Air at up to 8 bar moves this piston 10 mm in a 32 mm bore, between stops 18.6 mm apart. It sits on the end of a 10 mm rod, where an M5 screw with a button head 9.5 across and 2.75 high holds it, sealed by an O-ring of 1 mm cord. It carries an X-ring of 1.78 mm cord, a guide ring 2.4 mm wide and 1.5 thick, and a ring magnet 25 x 16 x 2.5 mm that works switches outside the bore. The upper stop is the bore's roof, with a hollow in it 12 mm across and 0.3 mm deep, centred 9.5 mm off the axis. Production is 400 a year.

The stops and the stroke leave 18.6 - 10 = 8.6 mm of height, and everything has to fit into it. The guide ring's groove comes first, then the seal's, with a 0.8 mm land between them. A recess in the top, 3 mm deep, takes the magnet, and the screw head sits inside the magnet's bore, below the stop face.

The rod enters a seat 1.5 mm deep that centres it. A step 0.8 mm deep above the seat squeezes the small O-ring by 20% against the rod's end. Raised stop faces, 0.5 mm high, keep the rest of the piston off the ends of the bore, so air can get behind it at once. The upper stop face is a closed ring, 28 mm across, and the hollow in the roof lets the air past it to the middle.

The body is 31.7 mm across, and only the guide ring and the seal touch the bore. It is turned from 6061-T6 bar, with the rod's seat and both grooves in one chucking so that they share an axis.

The part in CadQuery (millimetres):

```python
"""Piston."""

import cadquery as cq

EDGE = 0.3
BORE = 32
ROD_D = 10
PISTON_D, PISTON_H, PISTON_LAND = 31.7, 8.6, 0.8
STOP_H, STOP_D = 0.5, (16, 28)  # raised stop faces let the air in behind the piston
ROD_SEAT, PISTON_HOLE = 1.5, 5.5
BAND_D, BAND_W = 28.9, 2.5  # groove of the guide ring (ISO 10766)
MAGNET_D = 25
MAGNET_PLAY = 0.1
MAGNET_SEAT = 3
PISTON_SEAL = (28.3, 1.78, 28.8, 2.1)  # AS568-024
SCREW_SEAL = (5.5, 1, 7.6, 0.8)  # a face seal on the rod's end
BAND_Z = STOP_H + PISTON_LAND
PISTON_SEAL_Z = BAND_Z + BAND_W + PISTON_LAND


def turned(outline):
    """A solid about z from (radius, z) corners."""
    return cq.Workplane("XZ").polyline(outline).close().revolve(360, (0, 0, 0), (0, 1, 0))


def ring(outer, bore, height):
    """A plain ring on z = 0."""
    return cq.Workplane("XY").circle(outer / 2).circle(bore / 2).extrude(height)


top, seal_floor, recess = PISTON_H - STOP_H, ROD_SEAT + SCREW_SEAL[3], (MAGNET_D + MAGNET_PLAY) / 2
piston = turned([(ROD_D / 2 + EDGE, 0), (STOP_D[0] / 2, 0), (STOP_D[0] / 2, STOP_H), (PISTON_D / 2 - EDGE, STOP_H), (PISTON_D / 2, STOP_H + EDGE),
                 (PISTON_D / 2, top - EDGE), (PISTON_D / 2 - EDGE, top), (STOP_D[1] / 2, top), (STOP_D[1] / 2, PISTON_H),
                 (recess + EDGE, PISTON_H), (recess, PISTON_H - EDGE), (recess, PISTON_H - MAGNET_SEAT), (PISTON_HOLE / 2, PISTON_H - MAGNET_SEAT),
                 (PISTON_HOLE / 2, seal_floor), (SCREW_SEAL[2] / 2, seal_floor), (SCREW_SEAL[2] / 2, ROD_SEAT), (ROD_D / 2, ROD_SEAT), (ROD_D / 2, EDGE)])
for z, root, width in ((BAND_Z, BAND_D, BAND_W), (PISTON_SEAL_Z, *PISTON_SEAL[2:])):
    piston = piston.cut(ring(BORE, root, width).translate((0, 0, z)))

result = piston
```
